The front frame of a retro-computer voice assistant shows a square screen, lets sound in to a microphone and takes a 60 N thumb on the glass; 300 are made a year. From the middle of its back face's foot (x right, y up, z forward, mm), it covers a shell 43 wide and 45.6 high whose inner walls, at x ±19.5, carry catches 1.2 deep and 0.9 thick from y 41.5 up, with a springy tongue 6 wide ending at y 43.6 in the front of a key trough, whose walls reach x ±11.5. The shell's front leans back 5° over a level base, on which the frame stands too. Case screws of 2 mm come up square to the base at x ±17, 4.3 behind the foot, from pillars that end 2.4 below the foot into bosses of the shell that begin level with it and end 6.55 behind it. The panel, 31.5 x 35 x 2.3, has its back at z 0, its top edge at y 40.85 and a 27.7 picture centred at y 25.1; a board behind it is held by 1.4 mm screws at x ±17.55, y 12.6 and 38.7, and the microphone's port is at x 1.8, y 2.9, in a board whose front is at z -0.8 and whose 2 mm screws are at x -11.2 and -4.2, y 2.9.

The visible face decides how it is made: PLA, filament-printed face down on a textured bed, in fine layers for the bevels.

It is 5.4 thick. The window is 28.4 square, just over the picture, and flares to 32.3. The panel's pocket is 3.0 deep, which leaves 0.7 for a squeezed seal in front of the glass. A push on the glass goes to the board's four screws: even 60 N on one of them, with 2.3 of full thread, is about 6 MPa.

The frame goes on low and slides up 3.2. Two hooks pass behind the shell's catches, and a 0.8 nib clicks over the tongue. The front case screws then pass through ears 2.4 thick and clamp them.

Seven grille slots slope down at 39°, since straight ones would open into the panel's pocket. They lead to a covered duct with one port, 2.4 x 2, in front of the microphone. A ribbed mock disk slot, 0.8 deep, completes the look.

The part in build123d (millimetres):

```python
"""Bezel."""

from math import cos, radians, sin
from build123d import *

WIDTH = 43
BASE_H = 10
WALL = 2
EDGE_R = 1.6
FIT = 0.25  # play on each side between prints that go into one another
LEAD_IN, SEAM_EDGE = 0.4, 0.2
SEAM_Y, FACE_H, FACE_TILT = 3.2, 45.6, 5  # foot, length and lean of the seam between bezel and shell
TROUGH_W = 19
RIM, TROUGH_WALL = 0.6, 1.4  # the shell's top overhangs the walls of its key trough
VENT_Y = 25
INSIDE_X = WIDTH / 2 - WALL
WELL_X = TROUGH_W / 2 + RIM
POCKET_X = WELL_X + TROUGH_WALL  # outer side of the trough's wall, where the shell's room for a hook begins
BEZEL_T, BEZEL_BAND, BEZEL_BEVEL, BEZEL_R = 5.4, 1.4, 3.2, 1
BEZEL_CHIN = 1.7  # how far its outline would run on below the seam's foot
WINDOW, WINDOW_Y, WINDOW_R = 28.4, 25.1, 1.5
RECESS, RECESS_DEPTH = 32.3, 1.6
FRONT_ROW_Y = 4.8
GRILLE_SLOTS, GRILLE_X, GRILLE_PITCH = 7, 7.2, 1.9
GRILLE_L, GRILLE_W, GRILLE_LEAN = 2.3, 1, 30
DISK_X, DISK_Y, DISK_L, DISK_W, DISK_DEPTH = -8.6, 5.1, 12.8, 1.1, 0.8
DISK_GRIP_L, DISK_GRIP_W, DISK_HOLE_DEPTH = 3.8, 1.7, 2
DISK_RIBS, DISK_RIB_W, DISK_RIB_H = 14, 0.45, 0.3
DISK_RIB_PITCH = 0.8
LIP_T = 1.2
HOOK_Y, HOOK_T, HOOK_H, CATCH, CATCH_T = 41.5, 1.6, 3.2, 1.2, 0.9
EAR_W, EAR_T, EAR_CATCH, EAR_END = 4.3, 2.4, 1, 11.8
NIB_W = 5
NIB_H = 0.8
NIB_LAND = 0.4
DUCT_Y, DUCT_L, DUCT_W, LOUVRE = 2.9, 13.2, 2, 39  # the grille leads down into the microphone's duct
DUCT_COVER, DUCT_PORT_L = 0.8, 2.4
WELL_TOP = FACE_H - WALL
BOARD_SCREW_L = 6
PILOT_D = 1.6
CLEAR_D = 2.4
BOSS_D = 5
TIP_ROOM = 0.6
CASE_SCREW_X = 17
CASE_SCREW_YS = (7.5, 44.6)
CASE_SCREWS = [(s * CASE_SCREW_X, y) for y in CASE_SCREW_YS for s in (-1, 1)]
PANEL_W = 31.5
PANEL_L = 35
PANEL_T = 2.3
PANEL_PLAY = 0.3
PANEL_TOP = WINDOW_Y + PANEL_W / 2  # the border is even on three sides
FRAME_TAPE_T, GASKET_SQUEEZE = 1, 0.3
PANEL_FACE = PANEL_T  # its back lies flush with the bezel's, on the adapter
PANEL_SEAT = PANEL_FACE + FRAME_TAPE_T * (1 - GASKET_SQUEEZE)
ADAPTER_SCREW_L = 5
ADAPTER_PILOT_D = 1.1
ADAPTER_HOLE_D = 1.6
ADAPTER_SCREW_X, ADAPTER_SCREW_YS, ADAPTER_TAB = 17.55, (12.6, 38.7), 3.2
ADAPTER_SCREWS = [(s * ADAPTER_SCREW_X, y) for y in ADAPTER_SCREW_YS for s in (-1, 1)]
SPEAKER_L = 30
SPEAKER_FRONT = VENT_Y - SPEAKER_L / 2 - FIT
CLIP_PLAY = 0.1
ADAPTER_T = 1.6
MIC_BOARD_T = 1
MIC_BOARD_Z = -0.8
MIC_SCREWS, MIC_REST_D = [(-11.2, DUCT_Y), (-4.2, DUCT_Y)], 2
MIC_X = 1.8
MIC_LANE = 9.2
UPRIGHT = (Align.CENTER, Align.CENTER, Align.MIN)
HANGING = (Align.CENTER, Align.CENTER, Align.MAX)
FACE = Plane((0, SEAM_Y, BASE_H), (1, 0, 0), (0, -cos(radians(FACE_TILT)), sin(radians(FACE_TILT))))
FROM_BEZEL = FACE.location.inverse()  # the case's frame, in the bezel's

height, middle = FACE_H + BEZEL_CHIN, (FACE_H - BEZEL_CHIN) / 2
disk_left = DISK_X - DISK_L / 2
with BuildPart() as bezel:
    # A straight band, then the bevel all round, cut level where it lies on the base
    with BuildSketch():
        with Locations((0, middle)):
            RectangleRounded(WIDTH, height, EDGE_R)
    extrude(amount=BEZEL_BAND)
    chamfer(bezel.edges().group_by(Axis.Z)[0], SEAM_EDGE)
    for z, inset, radius in ((BEZEL_BAND, 0, EDGE_R), (BEZEL_T, BEZEL_BEVEL, BEZEL_R)):
        with BuildSketch(Plane.XY.offset(z)):
            with Locations((0, middle)):
                RectangleRounded(WIDTH - 2 * inset, height - 2 * inset, radius)
    loft(ruled=True)
    split(bisect_by=Plane.XZ.rotated((FACE_TILT, 0, 0)), keep=Keep.BOTTOM)
    # Window and its sloping recess
    for z, size in ((BEZEL_T - RECESS_DEPTH, WINDOW), (BEZEL_T, RECESS)):
        with BuildSketch(Plane.XY.offset(z)):
            with Locations((0, WINDOW_Y)):
                RectangleRounded(size, size, WINDOW_R)
    loft(ruled=True, mode=Mode.SUBTRACT)
    with BuildSketch():
        with Locations((0, WINDOW_Y)):
            RectangleRounded(WINDOW, WINDOW, WINDOW_R)
    extrude(amount=BEZEL_T - RECESS_DEPTH, mode=Mode.SUBTRACT)
    # Pocket for the panel
    with BuildSketch():
        with Locations((0, PANEL_TOP - PANEL_L / 2)):
            Rectangle(PANEL_W + 2 * PANEL_PLAY, PANEL_L + 2 * PANEL_PLAY)
    extrude(amount=PANEL_SEAT, mode=Mode.SUBTRACT)
    chamfer(bezel.faces().sort_by(Axis.Z)[0].inner_wires()[0].edges(), LEAD_IN - 0.1)
    # Mock disk slot: wider at the left, ribbed, with a hole at the right
    with BuildSketch(Plane.XY.offset(BEZEL_T)):
        with Locations((DISK_X, DISK_Y)):
            SlotOverall(DISK_L, DISK_W)
        with Locations((disk_left, DISK_Y - DISK_W / 2)):
            RectangleRounded(DISK_GRIP_L, DISK_GRIP_W, DISK_W / 2, align=(Align.MIN, Align.MIN))
    extrude(amount=-DISK_DEPTH, mode=Mode.SUBTRACT)
    with Locations((disk_left + DISK_RIB_PITCH * (DISK_RIBS + 1) / 2, DISK_Y, BEZEL_T - DISK_DEPTH)), GridLocations(DISK_RIB_PITCH, 1, DISK_RIBS, 1):
        Box(DISK_RIB_W, 2 * DISK_GRIP_W, DISK_RIB_H, align=UPRIGHT)
    with Locations((DISK_X + (DISK_L - DISK_W) / 2, DISK_Y, BEZEL_T)):
        Hole(DISK_W / 2, DISK_HOLE_DEPTH)
    # Grille
    with BuildSketch(Plane.XY.offset(BEZEL_T)):
        with Locations((GRILLE_X, FRONT_ROW_Y)), GridLocations(GRILLE_PITCH, 1, GRILLE_SLOTS, 1):
            SlotOverall(GRILLE_L, GRILLE_W, rotation=90 + GRILLE_LEAN)
    extrude(amount=(BEZEL_T - PANEL_SEAT) / cos(radians(LOUVRE)), dir=(0, -sin(radians(LOUVRE)), -cos(radians(LOUVRE))), mode=Mode.SUBTRACT)
    # Microphone duct, covered but for one port; the bosses of its board, and a rest under its socket
    with BuildSketch(Plane.XY.offset(DUCT_COVER)):
        with Locations((GRILLE_X, DUCT_Y)):
            RectangleRounded(DUCT_L, DUCT_W, DUCT_W / 4)
    extrude(amount=PANEL_SEAT - DUCT_COVER, mode=Mode.SUBTRACT)
    with BuildSketch():
        with Locations((MIC_X, DUCT_Y)):
            RectangleRounded(DUCT_PORT_L, DUCT_W, DUCT_W / 4)
    extrude(amount=DUCT_COVER, mode=Mode.SUBTRACT)
    with Locations(*MIC_SCREWS):
        Cylinder(BOSS_D / 2 - LEAD_IN, -MIC_BOARD_Z, align=HANGING)
    with Locations((MIC_LANE, DUCT_Y)):
        Cylinder(MIC_REST_D / 2, -MIC_BOARD_Z, align=HANGING)
    with Locations(*[Location((x, y, MIC_BOARD_Z), (180, 0, 0)) for x, y in MIC_SCREWS]):
        CounterSinkHole(PILOT_D / 2, PILOT_D / 2 + LEAD_IN / 2, BOARD_SCREW_L - MIC_BOARD_T + TIP_ROOM, 90)
    # Pilot holes for the adapter's screws
    with Locations(*[Location((x, y, 0), (180, 0, 0)) for x, y in ADAPTER_SCREWS]):
        CounterSinkHole(ADAPTER_PILOT_D / 2, ADAPTER_HOLE_D / 2, ADAPTER_SCREW_L - ADAPTER_T + TIP_ROOM, 90)
    # The nib that rides over the shell's tongue
    with BuildSketch(Plane.YZ):
        Polygon((WELL_TOP, 0), (WELL_TOP + NIB_H, -NIB_H), (WELL_TOP + NIB_H + NIB_LAND, -NIB_H), (WELL_TOP + NIB_H + 2 * NIB_LAND, 0), align=None)
    extrude(amount=NIB_W / 2, both=True)
    # Lip, hook and ear on each side; the lips also locate the adapter, between its tabs
    out_x, in_x = INSIDE_X - FIT, POCKET_X + 2 * FIT
    lip_from, lip_to = ADAPTER_SCREW_YS[0] + ADAPTER_TAB / 2 + FIT, ADAPTER_SCREW_YS[1] - ADAPTER_TAB / 2 - FIT
    with BuildSketch(Plane.XZ.offset(-lip_from)):
        Polygon((out_x - LIP_T, 0), (out_x - LIP_T, -ADAPTER_T), (out_x - LEAD_IN, -ADAPTER_T), (out_x, LEAD_IN - ADAPTER_T), (out_x, 0), align=None)
        mirror(about=Plane.YZ)
    extrude(amount=lip_to - lip_from, dir=(0, 1, 0))
    with BuildSketch(Plane.XZ.offset(-HOOK_Y)):
        Polygon((in_x, 0), (in_x, -HOOK_H), (out_x - LEAD_IN, -HOOK_H), (out_x, LEAD_IN - HOOK_H), (out_x, -CATCH_T - CATCH),
                (out_x - CATCH, -CATCH_T), (out_x - CATCH, 0), align=None)
        mirror(about=Plane.YZ)
    extrude(amount=HOOK_T, dir=(0, 1, 0))
    screw_y, root, under, flank = CASE_SCREW_YS[0], WALL + FIT, BASE_H - EAR_T, SPEAKER_FRONT + CLIP_PLAY
    for x, _ in CASE_SCREWS[:2]:
        with BuildSketch(Plane(FROM_BEZEL * Plane.YZ.offset(x).location)):
            Polygon((root, BASE_H), (root + EAR_T, under), (EAR_END, under), (EAR_END, BASE_H + EAR_CATCH), (flank + EAR_CATCH, BASE_H + EAR_CATCH),
                    (flank, BASE_H), (screw_y - BOSS_D / 2 - FIT, BASE_H), (SEAM_Y, BASE_H + EAR_T), align=None)
        extrude(amount=EAR_W / 2, both=True)
        with Locations(FROM_BEZEL * Pos(x, screw_y, BASE_H)):
            Hole(CLEAR_D / 2, EAR_T)

result = bezel.part
```
